Each spark-making figure has two of these step-up gears, one after the other in its train, and they should be identical: 60,000 a year.

The first drives a ten-toothed pinion at a centre distance of 13.5 mm, 4.4 times as fast as itself. The second drives a 22-toothed one at 16.5 mm, twice as fast. Both pinions have module 0.5, 20 degrees and a profile shift of +0.35.

Your gear sits on a brass pinion of its own. This has a flat shoulder and a hexagon, 3.2 mm across flats, whose end is spread to 4.2 mm over your far face. The hexagon is made to suit 0.6 mm of sheet.

If the train jams after overwinding, the first gear sees 32 N mm. In normal use both run light and fast, with a drop of oil at assembly.

Both ratios ask for 44 teeth: 10 × 4.4 and 22 × 2. With a shift of −0.35 the same teeth fit both centre distances, so one die serves both places.

I stamp it from 0.6 mm DC01 steel in one stroke, and zinc-plate it. Even in a jam the tooth force is only 32 / 11 = 2.9 N, so thin sheet is enough.

The hole is a hexagon 3.24 mm across flats. It carries the torque by shape, with about 21 MPa on the loaded halves of its sides at 32 N mm, and does not depend on how tightly the brass is spread.

Five holes of 5.2 mm at 6.1 mm radius take out more than a quarter of the metal, which helps a fast wheel on a weak spring. They leave a 1.5 mm rim under the teeth, spokes almost 2 mm wide, and 1.4 mm of flat sheet round the spread brass.

The part in CadQuery (millimetres):

```python
"""Wheel."""

import math
import cadquery as cq


def polar(length, degrees):
    return length * math.cos(math.radians(degrees)), length * math.sin(math.radians(degrees))


WHEEL_SHEET = 0.6
SPIGOT_AF = 3.2
MODULE, PRESSURE_ANGLE, SHIFT, BACKLASH = 0.5, 20, 0.35, 0.1
WHEEL_TEETH = 44
WHEEL_HOLES = (6.1, 5, 5.2)


def teeth(count, shift):
    """The outline of an involute gear, with a tooth on +x."""
    pitch, angle = MODULE * count / 2, math.radians(PRESSURE_ANGLE)
    base, root, tip = pitch * math.cos(angle), pitch - MODULE * (1.25 - shift), pitch + MODULE * (1 + shift)
    involute = lambda r: math.tan(a := math.acos(min(base / r, 1))) - a
    half = lambda r: math.degrees((math.pi / 2 + 2 * shift * math.tan(angle) - BACKLASH / 2 / MODULE) / count + involute(pitch) - involute(r))
    start = max(base, root)
    middle = (start + tip) / 2
    outline = cq.Workplane("XY").moveTo(*polar(root, -half(root)))
    for k in range(count):
        turn = 360 * k / count
        if root < base:
            outline = outline.lineTo(*polar(base, turn - half(base)))
        outline = (
            outline
            .threePointArc(polar(middle, turn - half(middle)), polar(tip, turn - half(tip)))
            .lineTo(*polar(tip, turn + half(tip)))
            .threePointArc(polar(middle, turn + half(middle)), polar(start, turn + half(start)))
        )
        if root < base:
            outline = outline.lineTo(*polar(root, turn + half(root)))
        if k < count - 1:
            outline = outline.lineTo(*polar(root, turn + 360 / count - half(root)))
    return outline.close()


def hexagon(across_flats):
    return cq.Workplane("XY").polygon(6, across_flats / math.cos(math.radians(30)))


# A stamping with the hole for its hub, pinion or spindle.
result = (
    teeth(WHEEL_TEETH, -SHIFT)
    .extrude(WHEEL_SHEET)
    .cut(
        cq.Workplane("XY")
        .polarArray(WHEEL_HOLES[0], 0, 360, WHEEL_HOLES[1])
        .circle(WHEEL_HOLES[2] / 2)
        .extrude(WHEEL_SHEET)
    )
    .cut(hexagon(SPIGOT_AF + 0.04).extrude(WHEEL_SHEET))
)
```
